Design the front floor of a driverless tow tractor's welded chassis, 120 a year. From mid-vehicle (x forward, y left, mm) it runs from a battery bay at x = 130, between side plates with inner faces at y = ±353.5 that end at x = 655, to a bumper carrier whose tongue starts at x = 832 and spans y = ±205. A drive unit swivels about (430, 0); its wheels sweep a radius of 200 and rise to floor level. Castors with 105 × 80 M10 plates sit under (700, ±200), each loaded with 1.2 kN, twice that over joints; a cross rib is welded on top at x = 620. Scanner lugs stand at x = 760 to 823 with outer faces at y = ±50. Also fixed: M5 threads (685, ±84), M6 threads (722, ±322), M5 screws from below (151 and 229, −305), driver access (335, 318) and a 25 mm grommet (798, 110).

This is a flat plate with many holes, so it is laser-cut S235, 6 mm thick, tapped where small units stand.

The largest opening is 440 mm across, round the swivel axis. It leaves 20 mm round the wheels' sweep and 133 mm of plate on each side. The castors' eight 11 mm holes lie in full plate ahead of it, near the cross rib.

A notch 100 mm wide runs in from the front edge to x = 720, so that the scanner lugs stand against its sides. Between y = ±210 the front edge steps back to x = 831.5, which puts it 0.5 mm behind the carrier's tongue. Past the side plates' ends, with 2 mm of room, the plate widens to ears at y = ±363. A 16 mm hole passes the driver.

The part in CadQuery (millimetres):

```python
"""Front floor."""

import math
import cadquery as cq

SIDES = (-1, 1)
CLEAR = {3: 3.4, 4: 4.5, 5: 5.5, 6: 6.6, 8: 9, 10: 11, 12: 13.5}  # ISO 273 clearance holes
GROMMET = 25


def ring(pcd, count, start=0):
    return [(pcd / 2 * math.cos(a := math.radians(start + 360 * k / count)), pcd / 2 * math.sin(a)) for k in range(count)]


def grid(xs, ys):
    return [(x, y) for x in xs for y in ys]


HALF_W = 375
PANEL_T = 1.5
PANEL_GAP = 15
SIDE_T = 5
SIDE_END = 655
SIDE_OUT = HALF_W - PANEL_T - PANEL_GAP
SIDE_IN = SIDE_OUT - SIDE_T
FLOOR_T = 6
FLOOR_EAR = (805, 363)
WELL_X = (-300, 130)
DRIVER_HOLE = 16  # for a straight driver and its bolt
STRAP_T = 5
STRAP_TONGUE = 205
STRAP_FACE = (832, 230)
STRIP_LEAD = (110, 100)
DRIVE_X = 430
SWING_HOLE = 440
CASTOR_X = 700
CASTOR_Y = 200
CASTOR_HOLES = grid((-52.5, 52.5), (-40, 40))  # EN 12532 top plate, 105 x 80
CAB_BOLTS = grid((-245, -80, 75, 335), (318,))
FOOT_EAR = 9
FOOTED = {"Junction box": (150, 60, 26, grid((-60, -30, 0, 30, 60), (-15, 15))),
          "Isolator": (60, 60, 45, grid((20,), (-18, 18)))}
BOX_AT = (685, 0, 90)
ISOLATOR_AT = (190, -305)  # just inside the battery door
LAMP_AT = (722, 322)
CRADLE_W = 89
LUG_GAP = CRADLE_W + 1  # the cradle drops in between the coated lugs, and its screws draw its legs onto them
SCANNER_BAY = (720, LUG_GAP / 2 + SIDE_T)


def both_sides(half):
    """A left half outline, from the rear to the front, with its right half."""
    return [(c[0], -c[1], *c[2:]) for c in half] + half[::-1]


def shifted(points, x, y):
    return [(u + x, v + y) for u, v in points]


def mirrored_y(points):
    return [(x, side * y) for x, y in points for side in SIDES]


def foot_holes(name, x=0, y=0, angle=0):
    return shifted(ring(FOOTED[name][0] + 2 * FOOT_EAR, 2, angle), x, y)


def floor_outline():
    """Its ears lie over the bumper's flanks, and its end backs the strap's tongue."""
    face, back = STRAP_FACE[0] + STRAP_T - 0.5, STRAP_FACE[0] - 0.5
    half = [(WELL_X[1], SIDE_IN, 0), (SIDE_END + 2, SIDE_IN, 0), (SIDE_END + 6, FLOOR_EAR[1], 0), (*FLOOR_EAR, 10), (face, STRAP_FACE[1], 10),
            (face, STRAP_TONGUE + 5, 0), (back, STRAP_TONGUE + 5, 0), (back, SCANNER_BAY[1], 0), (*SCANNER_BAY, 6)]
    return both_sides(half)


CASTOR_BOLTS = mirrored_y(shifted(CASTOR_HOLES, CASTOR_X, CASTOR_Y))
FRONT_UNIT_SCREWS = foot_holes("Junction box", *BOX_AT)
ISOLATOR_SCREWS = foot_holes("Isolator", *ISOLATOR_AT)
STRIP_HOLE = (STRAP_FACE[0] - 34, STRIP_LEAD[0])


def make_front_floor():
    corners = floor_outline()
    floor = cq.Workplane("XY").polyline([(x, y) for x, y, _ in corners]).close().extrude(FLOOR_T)
    for x, y, radius in corners:
        if radius:
            floor = floor.edges(cq.selectors.NearestToPointSelector((x, y, FLOOR_T / 2))).fillet(radius)
    for centres, d in (([(DRIVE_X, 0)], SWING_HOLE), (CASTOR_BOLTS, CLEAR[10]), (FRONT_UNIT_SCREWS, 5), (mirrored_y([LAMP_AT]), 6),
                       (ISOLATOR_SCREWS, CLEAR[5]), (CAB_BOLTS[3:], DRIVER_HOLE), ([STRIP_HOLE], GROMMET)):
        floor = floor.faces(">Z").workplane(origin=(0, 0, 0)).pushPoints(centres).hole(d)
    return floor


result = make_front_floor()
```
